Four finger drives sit on the back of a hand, and this shell lies under them, 5,000 a year. In mm from their middle plane (x to the wrist, y to the little finger, z to the hand), each swings 5° either way on a 3.9 trunnion ending at z 9.9, at x 29.5, 23.5, 24.5 and 30.5, 20.6 and 1.5° apart; its 15.5 wide neck lies 6.1 to 10.5 ahead and reaches z 9.5, and a 4 mm peg 19.5 behind, which ends at z 9.1, presses with 103 N. A cover closes it at z −2.1 at x 17, on a seam that runs 2.2° away from the hand toward the wrist, by 1.6 tapping screws at 39.5, ±41.9 and 75.5, ±36.8; a board lies at z 4.4, held by 1.6 tapping screws at 63, −27.5, at 83, −27.3 and at 63, 22.5, with USB-C at 65.5, 41; a 3.4 cable leaves the rear at y −14 in a strain relief with a neck 5 across; below, a washable wrap's M2 screws enter at 37.6 and 69.5, ±20.6, and a thumb stay's three M2.5, 6.5 apart at 60° to x, round 78.1, −26.1.

The trunnions set the depth. They end at 9.9 mm, their bores at 10.2 mm, and a wall of about 2.2 mm puts the outer face near 12.5 mm there.

At 5,000 a year, with this many bosses, the shell is moulded in PC-ABS. The mould's core shuts off the four front windows, and a slide forms the USB opening. Each window leaves 1.15 mm beside the neck, because a 5° swing moves the neck's front end, 10.5 mm ahead of the trunnion, by 0.9 mm.

The trunnions turn in 4.15 mm bores. Two ribs 2.2 mm thick catch each peg at the end of its swing. The closing screws enter from the hand's side through deep wells, so the cover's face shows no screws.

The wrap comes off for every wash and the stay for repairs, so their screws run in heat-set brass inserts, in bosses 6 and 7 mm across. A lip 1.1 mm high locates the cover; it is left out along the windows.

The part in CadQuery (millimetres):

```python
"""Housing base, in the hand frame: x to the wrist, y to the little finger, z to the hand, from the drives' middle plane."""

import math
import cadquery as cq

FINGER_PITCH, FAN = 20.6, 1.5  # from one finger drive to the next, mm and degrees
FINGERS = {"index": 0, "middle": -6, "ring": -5, "little": 1}  # how far each drive stands behind the index drive
SPLAY = 5
DRAFT = 1
END_PLAY = 0.3
CASE_Z = 7.75
NECK_Y = 9.5
TAIL_Y = 7.6
SCREW_PILOT = 1.25
SCREW_CLEAR = 1.8
PIVOT_X, PIVOT_D, PIVOT_Y = 29.5, 4, 9.9  # splay trunnions
PEG_X = 49
PEG_D = 4
STOP_RIB = (6, 2.2)
WALL, SEAM_GAP, LIP_H, LIP_PLAY, SEAM_TILT, CROWN_X = 2.2, 0.3, 1.1, 0.2, 2.2, 45
SEAM = cq.Plane(
    origin=(17, 0, -2.1),
    xDir=(math.cos(math.radians(SEAM_TILT)), 0, -math.sin(math.radians(SEAM_TILT))),
    normal=(math.sin(math.radians(SEAM_TILT)), 0, math.cos(math.radians(SEAM_TILT))),
)
HOUSING = dict(front=17, rear=92.5, side=[(24.5, 44.2), (55, 44.4), (90, 35.2)], corners=(3, 3.5))
BASE_FORM = dict(depth=15.1, side=11, front=4, rear=4.5, power=3.9)  # depth, and how far each wall rounds in
HOUSING_SCREWS = [(x, s * y) for x, y in ((39.5, 41.9), (75.5, 36.8)) for s in (1, -1)]
WELL_D, WELL_FLOOR, WINDOW_PLAY, SOCKET_D = 3.2, 5.3, 1.15, 6.6
RELIEF_D = 5
RELIEF_Y = -14
UNDERSIDE = cq.Location(SEAM) * cq.Location((-SEAM.origin.x, 0, BASE_FORM["depth"] / math.cos(math.radians(SEAM_TILT))))
BACK_SCREWS = [(x, s * FINGER_PITCH) for x in (37, 69) for s in (1, -1)]
BACK_SCREW_D = 2
INSERT_WALL, INSERT_L = 0.5, 3  # heat-set inserts
BOARD_X = (59, 89.2)
BOARD_Z = 4.4
BOARD_T = 1.2
BOARD_SCREWS, BOARD_SCREW_L, BOARD_RIBS = [(63, -27.5), (83, -27.3), (63, 22.5)], 6, (-14.5, 9, 20)
USB_W, USB_H, USB_L, USB_OVERHANG, USB_RECESS = 8.94, 3.26, 6.8, 1.4, (13.4, 7)  # USB-C receptacle; the recess takes a plug of 12.35 x 6.5
USB_MOUTH, USB_TURN, USB_WALL = (65.5, 41), -12, 1.05  # in the wall on the little finger's side
FOOT_PLACE = UNDERSIDE * cq.Location((77.6, -26.1, 0), (0, 0, 1), 60)
FOOT_SCREWS = (-6.5, 0, 6.5)
FOOT_SCREW_D = 2.5


def tan(degrees):
    return math.tan(math.radians(degrees))


def post(at, d, z0, z1, taper=DRAFT / 2):
    """A round boss or core pin from z0, where it is d across, narrowing toward z1."""
    return cq.Solid.makeCone(d / 2, d / 2 - (z1 - z0) * tan(taper), z1 - z0, cq.Vector(*at, z0), cq.Vector(0, 0, 1))


def pin(at, d, z0, z1):
    return cq.Solid.makeCylinder(d / 2, z1 - z0, cq.Vector(*at, z0), cq.Vector(0, 0, 1))


def block(at, size, z0, z1, taper=DRAFT / 2):
    """A rib or window from z0, where it has this size, narrowing toward z1."""
    less = 2 * (z1 - z0) * tan(taper)
    return (
        cq.Workplane("XY", origin=(*at, z0))
        .rect(*size)
        .workplane(offset=z1 - z0)
        .rect(size[0] - less, size[1] - less)
        .loft(ruled=True)
        .val()
    )


def plan(side, front, rear):
    """An outline of four arcs with round corners, drawn in by these amounts."""
    widest = max(y for _, y in HOUSING["side"])
    narrower, shorter = 1 - side / widest, 1 - (front + rear) / (HOUSING["rear"] - HOUSING["front"])

    def at(x, y):
        return (HOUSING["front"] + front + (x - HOUSING["front"]) * shorter, y * narrower)

    (corner_x, corner_y), *rest = HOUSING["side"]
    corner_x = HOUSING["front"] + (corner_x - HOUSING["front"]) * narrower ** 2  # the front keeps its radius
    left, right = ([at(x, s * y) for x, y in [(corner_x, corner_y), *rest]] for s in (1, -1))
    outline = (
        cq.Workplane("XY")
        .moveTo(*right[0])
        .threePointArc(right[1], right[2])
        .threePointArc(at(HOUSING["rear"], 0), left[2])
        .threePointArc(left[1], left[0])
        .threePointArc(at(HOUSING["front"] - 0.2, 0), right[0])
        .close()
    )
    face = cq.Face.makeFromWires(outline.val())
    for radius, corners in zip(HOUSING["corners"], (slice(2), slice(-2, None))):
        vertices = sorted(face.Vertices(), key=lambda v: v.X)[corners]
        face = face.fillet2D(radius * min(narrower, shorter) ** 1.5, vertices)
    return face.outerWire()


def on_seam(seam, outline, level):
    """An outline laid parallel to the seam, straight above its place in plan."""
    return outline.moved(cq.Location((0, 0, level)) * cq.Location(seam) * cq.Location((-seam.origin.x, 0, 0)))


def seam_z(x, level=0.0):
    return SEAM.origin.z + level - (x - SEAM.origin.x) * tan(SEAM_TILT)


def shell(wall=0.0):
    """The outer body, lofted from its seam; with a wall, the room inside, which runs on past the seam."""
    crown = cq.Plane((CROWN_X, 0, seam_z(CROWN_X)), SEAM.xDir, SEAM.zDir)
    sections = []
    for height in (-0.35, -0.15, 0.05, 0.25, 0.43, 0.6, 0.74, 0.85, 0.93, 0.975, 1):
        drawn_in = 1 - (1 - (0.99 * max(height, 0)) ** BASE_FORM["power"]) ** (1 / BASE_FORM["power"])
        level = (BASE_FORM["depth"] - wall) * height
        insets = [wall + (BASE_FORM[k] - wall) * drawn_in + level * tan(1.5 * DRAFT) for k in ("side", "front", "rear")]
        sections.append(on_seam(crown, plan(*insets), level))
    return cq.Solid.makeLoft(sections)


def slab(inset, start, end):
    """The plan drawn in by inset, between two levels over the seam."""
    return cq.Solid.makeLoft([on_seam(SEAM, plan(inset, inset, inset), level) for level in (start, end)], True)


def past_seam(level):
    """All that lies on the other shell's side of this level."""
    return cq.Workplane(SEAM).rect(400, 400).extrude(-60).translate((0, 0, level)).val()


def half_shell(inside):
    """A base has a lip that enters the rebate of its cover; inside are its bosses and ribs."""
    room = shell(WALL).cut(*inside)
    skin = shell().cut(past_seam(0))
    lip = slab((WALL + LIP_PLAY) / 2, 0.5, -LIP_H).cut(block((HOUSING["front"], 0), (12, 120), -20, 20, 0))  # none along the windows
    return skin.fuse(lip).cut(room)


def pivot_frame(finger):
    """In the hand frame, at a finger's splay axis."""
    place = list(FINGERS).index(finger) - 1.5
    return cq.Location((FINGERS[finger] + PIVOT_X, place * FINGER_PITCH, 0), (0, 0, 1), -place * FAN)


def window(pivot, play=WINDOW_PLAY, gap=0.35):
    """The mouth through which a drive leaves: from beyond the seam toward +z."""
    half, top = CASE_Z + play, NECK_Y + gap
    foot = half + (top + 12) * tan(DRAFT)
    mouth = (
        cq.Workplane("YZ")
        .polyline([(half, top), (-half, top), (-foot, -12), (foot, -12)])
        .close()
        .extrude(-40)
        .edges("|X and >Z")
        .fillet(1.5)
    )
    return mouth.val().moved(pivot).cut(socket(pivot, 14)[0])


def socket(pivot, floor):
    """The boss in which a trunnion turns, and its bore."""
    at, top = pivot.toTuple()[0][:2], TAIL_Y + END_PLAY / 2
    return post(at, SOCKET_D, top, floor, -DRAFT / 2), post(at, PIVOT_D + 0.15, top - 1, PIVOT_Y + END_PLAY, 0.1)


def stop_ribs(pivot, angle):
    reach = PEG_X - PIVOT_X
    aside = reach * math.sin(math.radians(angle)) + (PEG_D + STOP_RIB[1]) / 2 + 0.03
    return [block((reach, s * aside), STOP_RIB, TAIL_Y + END_PLAY, 12, -DRAFT / 2).moved(pivot) for s in (1, -1)]


def wells(places):
    return [post(at, WELL_D, seam_z(at[0], WELL_FLOOR), 20, -DRAFT / 2) for at in places]


def screwed(places):
    """The bosses of the screws that close a shell, and their holes."""
    def face(x):
        return seam_z(x, -LIP_H)

    bosses = [post(at, WELL_D + 2, face(at[0]) - 1, 20, -DRAFT / 2).cut(past_seam(-LIP_H)) for at in places]
    return bosses, [*wells(places), *[post(at, SCREW_CLEAR + 0.2, face(at[0]) - 1, face(at[0]) + 8, 0.7 * DRAFT) for at in places]]


BOARD_TOP = BOARD_Z - BOARD_T
RELIEF_PLACE = cq.Plane(origin=(91, RELIEF_Y, seam_z(91, -SEAM_GAP)), xDir=(0, 0, 1), normal=(1, -0.06, 0))
USB_FRAME = cq.Location((*USB_MOUTH, 0), (0, 0, 1), 90 + USB_TURN)  # its x points out of the socket


def relief_notch():
    """The base's lip is cut through straight on the cover's side of the cable."""
    r = RELIEF_D / 2
    return (
        cq.Workplane(RELIEF_PLACE)
        .workplane(offset=-2.6)
        .moveTo(0, -r)
        .threePointArc((r, 0), (0, r))
        .lineTo(-4, r)
        .lineTo(-4, -r)
        .close()
        .extrude(52.6)
        .val()
    )


def usb_face(x, width, height, radius):
    """A rounded rectangle across the socket, x out from its mouth."""
    outline = cq.Workplane("YZ", origin=(x, 0, BOARD_TOP - USB_H / 2)).rect(width, height)
    face = cq.Face.makeFromWires(outline.val())
    return face.fillet2D(radius, face.Vertices()).moved(USB_FRAME)


def usb_window():
    """The opening round the socket, and the recess in which the plug's body comes up to its mouth; both draw along y."""
    opening = usb_face(-USB_OVERHANG / 2, USB_W + 0.8, USB_H + 0.5, 1.5).moved(cq.Location((0, -USB_L / 2, 0)))
    recess = usb_face(0, *USB_RECESS, 1)
    return (
        cq.Solid.extrudeLinear(opening, cq.Vector(0, USB_L, 0))
        .fuse(cq.Solid.extrudeLinear(recess, cq.Vector(0, 40, 0)))
        .clean()
    )


def back_screw_place(at):
    """On the housing's underside."""
    return (UNDERSIDE * cq.Location((*at, 0))).toTuple()[0]


FOOT_PLACES = [(FOOT_PLACE * cq.Location((x, 0, 0))).toTuple()[0] for x in FOOT_SCREWS]
INSERTS = [*[(back_screw_place(at), BACK_SCREW_D) for at in BACK_SCREWS], *[(p, FOOT_SCREW_D) for p in FOOT_PLACES]]


def insert_holes():
    return [pin(p[:2], d + 2 * INSERT_WALL, p[2] - INSERT_L - 0.5, 20) for p, d in INSERTS]


pivots = [pivot_frame(f) for f in FINGERS]
sockets, (bosses, holes) = [socket(p, 14) for p in pivots], screwed(HOUSING_SCREWS)
pillars = [post(at, 4.2, BOARD_Z, 14, -DRAFT / 2) for at in BOARD_SCREWS]
pillars += [block((BOARD_X[1] - 1, y), (8, 1.2), BOARD_Z, 14, -DRAFT / 2) for y in BOARD_RIBS]
pillars += [post(p[:2], 2 * d + 4 * INSERT_WALL, p[2] - INSERT_L - 1.4, 14, -DRAFT / 2) for p, d in INSERTS]
pillars.append(block((3 - USB_WALL, 0), (6, USB_RECESS[0] + 2), -6, 14, -DRAFT / 2).moved(USB_FRAME))  # floor of the plug's recess
body = half_shell([*[s[0] for s in sockets], *bosses, *pillars, *[rib for p in pivots for rib in stop_ribs(p, SPLAY)]])
cuts = [*[window(p) for p in pivots], *[s[1] for s in sockets], *holes, *insert_holes(), usb_window(), relief_notch()]
pilots = [post(at, SCREW_PILOT + 0.05, BOARD_Z - 0.1, BOARD_TOP + BOARD_SCREW_L + 0.5) for at in BOARD_SCREWS]

result = cq.Workplane(obj=body.clean().cut(*cuts).clean().cut(*pilots).clean())
```
